At the rear of a small motor one part insulates the coils from the stack and carries the driver board. Heights are from the stack's rear face.

- Stack: 28 long, bore 19; six slots from radius 10.5 to 17.8, R0.6 corners, 2.4 mouths, between 3.2 teeth. This part lines the rear half.
- Coils: 48 turns of 0.475 wire a tooth, standing 3.4 above the covered iron, kept from rotor and can.
- Magnet: 18 across, up to height 5.
- Board: 38 across, 1.6 thick, underside at 7.5 ± 0.1. Its edge has 1.9 wide notches at 30° and 150°, whose round ends centre on radius 17.3; it must fit in one clocking only. Its underside carries the Hall sensors that read the magnet, and three 1.2 holes take the terminal pins.
- Three terminal pins, 1 × 8 with a 0.7 neck, at radius 17.3, at 90°, 210° and 330°, from height 2 to 10. Coil ends are soldered to them below the board.
- 50,000 a year.

One moulding in PA6-GF30 does three jobs: it lines the slots, fences the coils and holds the board. Separate board supports would add parts and stack up tolerances between the sensors and the magnet.

Three posts rise to 7.5 mm at 30°, 150° and 270°, and the board rests on them. Pegs of 1.6 mm on two of the posts enter the board's notches and fix its clocking.

Three shorter posts, 5 mm high, are moulded round the terminal pins and grip them by their necks. They leave 2.5 mm of bare pin below the board for the coil ends. All posts are 2.7 mm thick and continue as ribs at the back of the liners.

The liners are 0.95 mm thick and 13.7 mm deep, with an even 0.6° taper, to leave room for copper. A 1 mm end plate carries a fence outside the coils and six horns inside, each 3.5 mm high.

The part in CadQuery (millimetres):

```python
"""Rear insulator. It has the body of the insulator at the stack's front, with three posts moulded round the winding pins and three for the board; two pegs let the board on in one clocking only."""

import math
import cadquery as cq

EDGE = 0.3  # edge break and lead-in
ROOM = 0.3  # each liner stops this far short of the stack's middle
TEETH, LAMINATIONS, LAMINATION_T = 6, 56, 0.5
STACK_L = LAMINATIONS * LAMINATION_T  # the die stacks to this height within 0.25
SHOE_R = 10.5
YOKE_R = 17.8
TOOTH_W = 3.2
MOUTH_W = 2.4
SLOT_CORNER = 0.6
LINER_L, LINER_PLAY, LINER_WALL, DRAFT = STACK_L / 2 - ROOM, 0.05, 0.95, 0.6
END_PLATE_D, END_PLATE_BORE, END_PLATE_T = 37.4, 19.4, 1
FENCE_R, FENCE_T, FENCE_H, HORN_R, HORN_W = 17, 1, 3.5, 9.9, 6
POST_R, POST_D, BOARD_POST_H, PIN_POST_H = 17.3, 2.7, 7.5, 5
PEG_D, PEG_H = 1.6, 2.2
PIN_ANGLES, POST_ANGLES, PEG_ANGLES = (90, 210, 330), (30, 150, 270), (30, 150)
WINDING_PIN_D, WINDING_PIN_L, WINDING_PIN_SUNK, WINDING_PIN_NECK = 1, 8, 3, 0.7


def polar(radius, angle):
    return radius * math.cos(math.radians(angle)), radius * math.sin(math.radians(angle))


def draft_over(length):
    """How far a drafted wall leans over this length."""
    return length * math.tan(math.radians(DRAFT))


def slot(inset=0, corner=SLOT_CORNER):
    """The first winding slot without its mouth, smaller all round by inset. A tooth lies on +x."""
    pitch = 360 / TEETH
    inner, outer = SHOE_R + inset, YOKE_R - inset
    half_tooth = TOOTH_W / 2 + inset
    a_in = math.degrees(math.asin(half_tooth / inner))
    a_out = math.degrees(math.asin(half_tooth / outer))
    p1, p2 = polar(inner, a_in), polar(outer, a_out)
    p3, p4 = polar(outer, pitch - a_out), polar(inner, pitch - a_in)
    sketch = (
        cq.Sketch()
        .segment(p1, p2)
        .arc(p2, polar(outer, pitch / 2), p3)
        .segment(p3, p4)
        .arc(p4, polar(inner, pitch / 2), p1)
        .assemble()
    )
    if corner:
        sketch = sketch.vertices().fillet(corner).reset()
    return sketch


def make_liner():
    """One liner, still solid, open at the slot's mouth."""
    lean = draft_over(LINER_L)
    bottom = slot(LINER_PLAY + lean, SLOT_CORNER - lean).moved(cq.Location(cq.Vector(0, 0, -LINER_L)))
    mouth = (
        cq.Workplane("XY", origin=(SHOE_R, 0, 0))
        .rect(2 * MOUTH_W, MOUTH_W)
        .workplane(offset=-LINER_L)
        .rect(2 * (MOUTH_W + lean), MOUTH_W + 2 * lean)
        .loft()
        .rotate((0, 0, 0), (0, 0, 1), 180 / TEETH)
    )
    return cq.Workplane("XY").placeSketch(slot(LINER_PLAY), bottom).loft().cut(mouth)


def winding_room():
    """The hollow of one liner, from the end plate's top down. A rib at the back carries a post."""

    def section(lean, z):
        return (
            slot(LINER_PLAY + LINER_WALL + lean, 0)
            .push([polar(POST_R, 180 / TEETH)])
            .circle(POST_D / 2 + lean, mode="s")
            .reset()
            .moved(cq.Location(cq.Vector(0, 0, z)))
        )

    return (
        cq.Workplane("XY")
        .placeSketch(section(0, END_PLATE_T), section(draft_over(END_PLATE_T + LINER_L), -LINER_L))
        .loft()
    )


def make_front_insulator():
    """Lies on the stack at z = 0: liners down the slots, an end plate, and a fence and horns that keep the coils."""
    body = (
        cq.Workplane("XY")
        .circle(END_PLATE_D / 2)
        .circle(END_PLATE_BORE / 2)
        .extrude(END_PLATE_T)
        .polarArray(SHOE_R, 180 / TEETH, 360, TEETH)
        .rect(2 * MOUTH_W, MOUTH_W)
        .cutBlind(END_PLATE_T)
    )
    lean = draft_over(FENCE_H)
    fence = (
        cq.Workplane("XZ")
        .polyline([
            (FENCE_R, END_PLATE_T),
            (FENCE_R + FENCE_T, END_PLATE_T),
            (FENCE_R + FENCE_T - lean, END_PLATE_T + FENCE_H),
            (FENCE_R + lean, END_PLATE_T + FENCE_H),
        ])
        .close()
        .revolve(360, (0, 0, 0), (0, 1, 0))
    )
    horns = (
        cq.Workplane("XY", origin=(0, 0, END_PLATE_T))
        .polarArray(HORN_R + FENCE_T / 2, 0, 360, TEETH)
        .rect(FENCE_T, HORN_W)
        .extrude(FENCE_H, taper=DRAFT)
    )
    body = body.union(fence).union(horns)

    liner, room = make_liner(), winding_room()
    angles = [i * 360 / TEETH for i in range(TEETH)]
    for angle in angles:
        body = body.union(liner.rotate((0, 0, 0), (0, 0, 1), angle))
    for angle in angles:
        body = body.cut(room.rotate((0, 0, 0), (0, 0, 1), angle))
    return body


def winding_pin_places():
    return [(*polar(POST_R, a), PIN_POST_H - WINDING_PIN_SUNK) for a in PIN_ANGLES]


def make_winding_pin():
    """The plastic grips it by its neck."""
    return (
        cq.Workplane("XZ")
        .polyline([
            (0, 0),
            (WINDING_PIN_D / 2, 0),
            (WINDING_PIN_D / 2, WINDING_PIN_SUNK / 3),
            (WINDING_PIN_NECK / 2, WINDING_PIN_SUNK / 3),
            (WINDING_PIN_NECK / 2, 2 * WINDING_PIN_SUNK / 3),
            (WINDING_PIN_D / 2, 2 * WINDING_PIN_SUNK / 3),
            (WINDING_PIN_D / 2, WINDING_PIN_L),
            (0, WINDING_PIN_L),
        ])
        .close()
        .revolve(360, (0, 0, 0), (0, 1, 0))
        .faces(">Z")
        .edges()
        .chamfer(EDGE / 2)
    )


insulator = make_front_insulator()
for angles, height in ((PIN_ANGLES, PIN_POST_H), (POST_ANGLES, BOARD_POST_H)):
    posts = (
        cq.Workplane("XY", origin=(0, 0, END_PLATE_T))
        .pushPoints([polar(POST_R, a) for a in angles])
        .circle(POST_D / 2)
        .extrude(height - END_PLATE_T, taper=DRAFT)
    )
    insulator = insulator.union(posts)

pegs = (
    cq.Workplane("XY", origin=(0, 0, BOARD_POST_H))
    .pushPoints([polar(POST_R, a) for a in PEG_ANGLES])
    .circle(PEG_D / 2)
    .extrude(PEG_H)
    .faces(">Z")
    .edges()
    .chamfer(EDGE)
)
insulator = insulator.union(pegs)

winding_pin = make_winding_pin()
for place in winding_pin_places():
    insulator = insulator.cut(winding_pin.translate(place))

result = insulator
```
